This is the front of a geared motor: it bolts to a machine plate with a 40 mm H7 pilot hole and four M5 screws on a 70 mm circle, and it holds the output shaft's main bearing, a 6003 (17 x 35 x 10) whose front face lies 6 mm behind the mounting face, with a 17 x 35 x 7 lip seal ahead of it. Behind it comes a gear barrel with a 45 mm bore and four M4 threads, 9 mm deep, on a 52 mm circle in line with the M5 screws; inside the barrel a planet carrier turns from 18 mm behind the mounting face. The bearing brings 755 N sideways and 300 N of thrust either way, the room is 66 mm square, the air is dusty, and 3,000 are needed a year.

Pilot, bore and spigot are round and must share one axis, so I turn the flange from a slice of square 6061 bar; a casting would need the same turning. The 39.99 mm pilot stands 3 mm high. One 35 mm bore takes both seal and bearing.

Rearward thrust meets a lip 1.5 mm thick: 300 N over π × 35 × 1.5 = 165 mm² is under 2 MPa. Forward thrust goes to a circlip in a 37 mm groove. A 44.97 mm spigot centres the barrel and ends at 17.5 mm, just short of the carrier.

The plate is 60 mm square and 9.5 mm thick. Its M4 counterbores are 5 mm deep, so the 4 mm heads stay 1 mm below the mounting face, with 4.5 mm of metal under them.

The part in CadQuery (millimetres):

```python
"""Output flange."""

from math import cos, radians, sin
import cadquery as cq

FLANGE_SIDE, FLANGE_CORNER, FLANGE_T, FLANGE_EDGE = 60, 5, 9.5, 0.4
LEAD_IN = 0.4
SLIP = 0.03  # off the spigot
TIGHT = 0.01
CLEARANCE = {2.5: 2.9, 3: 3.4, 4: 4.5, 5: 5.5}
MOUNT_CIRCLE = 70
PILOT_D = 40
PILOT_H = 3
CASE_CIRCLE, CASE_BORE_D, CASE_BORE_H = 52, 8, 5
OUTPUT_SEAT = 35
OUTPUT_BEARING_W = 10
X_BEARING = 6
LIP_D = 31
LIP_T = 1.5
X_LIP = X_BEARING + OUTPUT_BEARING_W
SPIGOT_D = 45
BORE_CLIP_D, BORE_CLIP_T = 37, 1.5  # DIN 472 35 x 1.5
CLIP_PLAY = 0.1  # the groove's spare width lies under the bearing's edge, so the clip holds the outer ring without end float


def polar(radius, angle):
    return radius * cos(radians(angle)), radius * sin(radians(angle))


def on_circle(d, count=4, start=45):
    return [polar(d / 2, start + 360 * k / count) for k in range(count)]


MOUNT_HOLES = on_circle(MOUNT_CIRCLE)
CASE_HOLES = on_circle(CASE_CIRCLE)

plate = (
    cq.Workplane("XY")
    .rect(FLANGE_SIDE, FLANGE_SIDE)
    .extrude(FLANGE_T)
    .edges("|Z")
    .fillet(FLANGE_CORNER)
    .faces("|Z")
    .edges()
    .chamfer(FLANGE_EDGE)
)

pilot = (
    cq.Workplane("XY")
    .circle((PILOT_D - TIGHT) / 2)
    .extrude(-PILOT_H)
    .faces("<Z")
    .edges()
    .chamfer(LEAD_IN)
)

spigot = (
    cq.Workplane("XY", origin=(0, 0, FLANGE_T))
    .circle((SPIGOT_D - SLIP) / 2)
    .extrude(X_LIP + LIP_T - FLANGE_T)
    .faces(">Z")
    .edges()
    .chamfer(LEAD_IN)
)

# bearing seat with its clip groove and lip
bore = (
    cq.Workplane("XZ")
    .polyline([
        (0, -PILOT_H),
        (OUTPUT_SEAT / 2 + LEAD_IN, -PILOT_H),
        (OUTPUT_SEAT / 2, -PILOT_H + LEAD_IN),
        (OUTPUT_SEAT / 2, X_BEARING - BORE_CLIP_T),
        (BORE_CLIP_D / 2, X_BEARING - BORE_CLIP_T),
        (BORE_CLIP_D / 2, X_BEARING + CLIP_PLAY),
        (OUTPUT_SEAT / 2, X_BEARING + CLIP_PLAY),
        (OUTPUT_SEAT / 2, X_LIP),
        (LIP_D / 2, X_LIP),
        (LIP_D / 2, X_LIP + LIP_T),
        (0, X_LIP + LIP_T),
    ])
    .close()
    .revolve(360, (0, 0), (0, 1))
)

# the screw holes start at the flange's underside
flange = (
    plate.union(pilot)
    .union(spigot)
    .cut(bore)
    .copyWorkplane(cq.Workplane("YX"))
    .pushPoints(MOUNT_HOLES)
    .hole(CLEARANCE[5])
    .copyWorkplane(cq.Workplane("YX"))
    .pushPoints(CASE_HOLES)
    .cboreHole(CLEARANCE[4], CASE_BORE_D, CASE_BORE_H)
)

result = flange
```
